Lead the flux for a spring-applied brake, and carry its parts. Millimetres; z runs back from the pole face.

- Armature: steel ring 49 to 109, 0.2 ahead. Twelve springs, 6.6 round, press it away with 66 N each at 15.2 long. The magnet must overcome them.
- Coil: ring 69.2 to 90.8, z 0.3 to 23.5. Its socket, 6 wide, leaves through the rim at 90°.
- Front: three M4 screws on a 103 circle at 30°, 150°, 270°, reaching z 10.7, clamp 6.5 spacers on the pole face.
- Housing: pilot 110.3, seat z 28, three M4 screws from behind on a 103 circle at 45°, 165°, 285°, reaching z 21.5. Inside 87 there is room to z 30.3, which slopes out to 95 at z 28.
- A boss, 54.2 at most, enters the middle from behind to z 22. A 42 bearing passes right through.

Dry, 100 °C, 20,000 a year.

The body needs soft magnetic iron with a deep ring groove. Pressed and sintered iron powder gives the groove and the socket's slot without cutting; only holes, threads and the ground pole face follow.

To beat 792 N of spring, the gap needs about 1.4 mWb. The inner pole would be thin if the bore stayed at 55 for the boss, so ahead of z 21.5 it narrows to 49. That gives 1,850 mm² in place of 1,360 and keeps the pole near 0.8 T.

The floor behind the coil carries the same flux. The back steps out by 2 inside 87, which makes the floor 6.5 thick and holds it near 1 T. It slopes down to the seat at z 28.

The outer pole is 9.5 wide and takes the spring pockets, 7 across and 15 deep, on a 100.5 circle at 15°, 45° and so on. The front screws fall between them, and the rear threads' holes end 3 mm behind a pocket.

The model, in CadQuery:

```python
"""Magnet body."""

from math import radians, tan

import cadquery as cq

BRAKE_SCREW_R = 51.5
BRAKE_SCREW_FIRST = 45
BRAKE_R = 55
BRAKE_L = 28
BRAKE_BACK = 2
BRAKE_BACK_R = 43.5
BRAKE_SEAT_IN = 47  # the back slopes down to its seat, and leaves the housing a wall under the rear screws' heads
SHOE_R = 24.5
SHOE_L = 21.5
BRAKE_BORE_R = 27.5
COIL_IN = 34.5
COIL_OUT = 45.5
COIL_DEPTH = 23.5
LEAD_SLOT_W = 6.4
POLE_R, SPRINGS, POCKET_FIRST, POCKET_D, POCKET_DEPTH = 50.25, 12, 15, 7, 15
SPACER_R = 51.5
SPACER_FIRST = 30
THREAD = {2.5: (0.45, 2.9), 3: (0.5, 3.4), 4: (0.7, 4.5), 5: (0.8, 5.5)}


def revolved(*points):
    """A section (r, z) revolved about z."""
    return cq.Workplane("XZ").polyline(points).close().revolve(360, (0, 0, 0), (0, 1, 0))


def drill_depth(size, depth):
    return depth + 2 * THREAD[size][0]


def tapped(size, depth):
    """What drill and tap take out of a blind hole, down from z = 0."""
    core, floor = (size - THREAD[size][0]) / 2, drill_depth(size, depth)
    return revolved((0, 0), (size / 2, 0), (size / 2, -depth), (core, -depth), (core, -floor),
                    (0, -floor - core * tan(radians(20))))


def magnet_compact():
    """The magnet body as pressed, with stock on its pole face. The coil's socket lies in the rim's slot at 90°, which opens at the pole face."""
    top = BRAKE_L + BRAKE_BACK
    compact = revolved((SHOE_R, -0.15), (BRAKE_R, -0.15), (BRAKE_R, BRAKE_L - 0.6), (BRAKE_R - 0.25, BRAKE_L - 0.6), (BRAKE_R - 0.9, BRAKE_L),
                       (BRAKE_SEAT_IN, BRAKE_L), (BRAKE_BACK_R, top), (BRAKE_BORE_R, top), (BRAKE_BORE_R, SHOE_L), (SHOE_R, SHOE_L))
    coil = cq.Workplane("XY", origin=(0, 0, -1)).circle(COIL_OUT).circle(COIL_IN).extrude(COIL_DEPTH + 1)
    lead_slot = (
        cq.Workplane("XY", origin=(0, POLE_R, COIL_DEPTH - BRAKE_L))
        .box(LEAD_SLOT_W, 14, BRAKE_L, centered=(True, True, False))
    )
    return compact.cut(coil).cut(lead_slot)


stock = cq.Workplane("XY").circle(BRAKE_R + 1).extrude(-1)
pockets = (
    cq.Workplane("XY")
    .polarArray(POLE_R, POCKET_FIRST, 360, SPRINGS)
    .circle(POCKET_D / 2)
    .extrude(POCKET_DEPTH)
)

spacer_hole = tapped(4, 12).rotate((0, 0, 0), (1, 0, 0), 180).val()
spacers = (
    cq.Workplane("XY")
    .polarArray(SPACER_R, SPACER_FIRST, 360, 3)
    .eachpoint(lambda loc: spacer_hole.moved(loc))
)

screw_hole = tapped(4, 8).val()
brake_screws = (
    cq.Workplane("XY", origin=(0, 0, BRAKE_L))
    .polarArray(BRAKE_SCREW_R, BRAKE_SCREW_FIRST, 360, 3)
    .eachpoint(lambda loc: screw_hole.moved(loc))
)

result = magnet_compact().cut(stock).cut(pockets).cut(spacers).cut(brake_screws)
```
